Posts hold the two decks of a small quadcopter apart.

- Distance between the deck faces: 29 mm.
- An M3 screw enters each end along the axis, up to 6.5 mm deep from below and 4.5 mm from above, tightened to 0.6 N m.
- Soft plastic brackets are pushed on from the top, grip the outside and must slide to any height and turn.
- A bracket wall of 1 mm round the post must stay within 3.5 mm of the axis.
- In a crash the decks rack against each other; in flight the load is a few newtons.
- Weather: damp and dust.
- Eight go into each craft, 40,000 a year, so both the weight and the machining time of one count.

A plain round suits brackets that slide and turn, and comes straight from drawn bar on a lathe. The diameter is 4.5 mm: with a 1 mm bracket wall it reaches 3.25 mm from the axis, and it leaves 0.75 mm round the M3 thread.

That wall is the weak section. A screw at 0.6 N m pulls about 0.6 / (0.2 × 0.003) = 1,000 N, over π/4 × (4.5² - 3²) = 8.8 mm²: 113 MPa, safe in 6061-T6, which yields near 275 MPa.

The post is drilled right through and threaded 7.5 mm deep at each end, more than the longest screw needs. The through hole saves weight and lets the anodising bath drain. Both ends are alike, so it cannot be fitted upside down. The 0.1 mm chamfers take off the burr and leave nearly the full ring to bear on the deck. There are no flats for a spanner, so the lower screw has to be locked.

CAD program (CadQuery, mm):

```python
"""Standoff."""

import cadquery as cq

STANDOFF_L = 29
M3 = 3
M3_PITCH = 0.5
STANDOFF_D = 4.5
STANDOFF_CHAMFER = 0.1
TAP_DRILL = M3 - M3_PITCH
THREAD_DEPTH = 7.5  # at each end of a through hole

standoff = (
    cq.Workplane("XY")
    .circle(STANDOFF_D / 2)
    .extrude(STANDOFF_L)
    .edges("%CIRCLE")
    .chamfer(STANDOFF_CHAMFER)
    .faces(">Z")
    .workplane()
    .cboreHole(TAP_DRILL, M3, THREAD_DEPTH)
    .faces("<Z")
    .workplane()
    .cboreHole(TAP_DRILL, M3, THREAD_DEPTH)
)

result = standoff
```
